- The blind end of a cylindrical underwater hull; only one is needed a year.
- Mates with a flange of 258 mm that has a pilot 219.7 mm across and 3 mm long, a face O-ring between 224 and 233 mm, and twelve M4 threads at radius 124 mm, the first 15 degrees from the rail.
- The hull slides on a rail: its top lies 121 mm from the axis and is 26 mm wide, its flanks undercut by 30 degrees. The part must clear it.
- Inside, nothing comes closer than 12 mm to the sealing plane.
- Pressure: 0.3 MPa from outside, none from inside.
- Fresh water; opened by students with a hex key.

Water pushes this lid onto its seat, so the screws only have to squeeze the O-ring. What matters is bending over the 220 mm opening.

I turn it from a sawn disc of aluminium 6061-T6, 258 mm across and 10 mm thick. A recess of 220 x 3.5 mm takes the pilot with 0.5 mm to spare in depth. It runs right across, which leaves 6.5 mm in the middle. As a freely supported plate that gives 1.24 x 0.3 x (110/6.5)² = 107 MPa, under half the yield of about 240 MPa. The centre bows in by about 1.6 mm, and there are at least 12 mm of room.

The ring outside the recess stays flat and plain for the O-ring. Twelve 4.5 mm holes pass the M4 screws. The rail's dovetail is milled through the rim with 0.3 mm of play.

CAD program (CadQuery, mm):

```python
"""Stern cap."""

import math
import cadquery as cq

HEIGHT = 508
CLEARANCE = {3: 3.4, 4: 4.5, 5: 5.5, 6: 6.6}
DECK_TOP = 244
FLANGE_R = 129
BOLT_R = 124
BOLTS = 12
HULL_Z = HEIGHT - FLANGE_R
DRUM_BORE = 220
STERN_CAP_T = 10
PILOT_L = 3
CRADLE_FLOOR = 4
RAIL_W = 26
RAIL_R = 121
RAIL_FLANK = 30
RAIL_PLAY = 0.3
RAIL_H = HULL_Z - DECK_TOP - RAIL_R


def mirrored(points):
    """An outline that is symmetric about x = 0, from its +x half."""
    return points + [(-x, y) for x, y in reversed(points) if x]


def dovetail(play=RAIL_PLAY):
    """The slot in a flange's rim, which lies toward +y from the hull's axis; without play, the rail itself."""
    flank = math.radians(RAIL_FLANK)
    return mirrored([(RAIL_W / 2 - down * math.tan(flank) + play / math.cos(flank), RAIL_R + down) for down in (-play, RAIL_H - CRADLE_FLOOR)])


def make_stern_cap():
    recess, floor = DRUM_BORE / 2, PILOT_L + 0.5
    rail_slot = cq.Workplane("XY").polyline(dovetail()).close().extrude(STERN_CAP_T)
    return (
        cq.Workplane("XY")
        .circle(FLANGE_R)
        .extrude(STERN_CAP_T)
        .cut(cq.Workplane("XY").circle(recess).extrude(floor))
        .faces("<Z")
        .edges()
        .chamfer(0.5)
        .faces(">Z")
        .edges()
        .chamfer(1)
        .faces(">Z")
        .workplane(origin=(0, 0, 0))
        .polarArray(BOLT_R, 180 / BOLTS, 360, BOLTS)
        .hole(CLEARANCE[4])
        .cut(rail_slot)
    )


result = make_stern_cap()
```
